A robot's backup battery hangs at the side of its base, under a round cover. This piece is the upright back wall that carries both. Take the cover's centre as origin, y up.

- A tubular neck, 90 outside and 50 inside, holds it from behind. The neck's centre is at y -63, with four M6 screws on a 70 circle at 45°, passing through from the front.
- The battery lead and its plug pass at the neck's centre through an opening of 24, with a rubber grommet.
- The cover has a rim of 240 with a flat gasket, and six M5 screws on a 212 circle, the first at 30°. The lowest lies over the neck's wall, so nothing can stand out behind it.
- The battery holder, 0.63 kg with cells, has M4 screws at x ±80, y 8.
- Splashes and dust; 1,000 a year.

Everything here is flat, so a laser-cut disc does it. It is 240 across, the same as the cover's rim, which gives the gasket a full seat.

The neck's wall blocks the back of the lowest cover screw, which rules out nuts or weld nuts there. The threads are cut in the plate itself, and they set its thickness: 6 mm of S235 gives M5 seven turns and M4 eight. The weight of battery and cover asks for far less.

The four neck screws pass through 6.6 holes, and the lead's 24 opening sits between them. The tapped holes are made in a jig. Tumbling takes the sharp edge off, both for hands and for the paint that keeps rust away.

CAD program (FreeCAD, mm):

```python
"""Dome plate."""

import math
import FreeCAD as App
import Part
from FreeCAD import Vector

CLEAR = {3: 3.4, 4: 4.5, 5: 5.5, 6: 6.6, 8: 9, 10: 11, 12: 13.5, 16: 18}


def polar(r, angle):
    return r * math.cos(math.radians(angle)), r * math.sin(math.radians(angle))


def circle_of(count, d, first=0):
    return [polar(d / 2, first + k * 360 / count) for k in range(count)]


NECK_BOLTS = circle_of(4, 70, 45)
DOME_D = 240
DOME_RISE = 63
DOME_PLATE = 6
DOME_BOLTS = circle_of(6, 212, 30)
HOLDER_SPOT, HOLDER_BOLTS, LEAD_HOLE = (0, 8), [(-80, 0), (80, 0)], 24


def holes(spots, d, about=(0, 0)):
    """Cylinders that cut right through the plate."""
    return [Part.makeCylinder(d / 2, DOME_PLATE + 2, Vector(about[0] + x, about[1] + y, -1)) for x, y in spots]


plate = Part.makeCylinder(DOME_D / 2, DOME_PLATE)
plate = plate.cut(
    holes(NECK_BOLTS, CLEAR[6], (0, -DOME_RISE))
    + holes([(0, -DOME_RISE)], LEAD_HOLE)
    + holes(DOME_BOLTS, 5)
    + holes(HOLDER_BOLTS, 4, HOLDER_SPOT)
)

result = plate
Part.show(result)
```
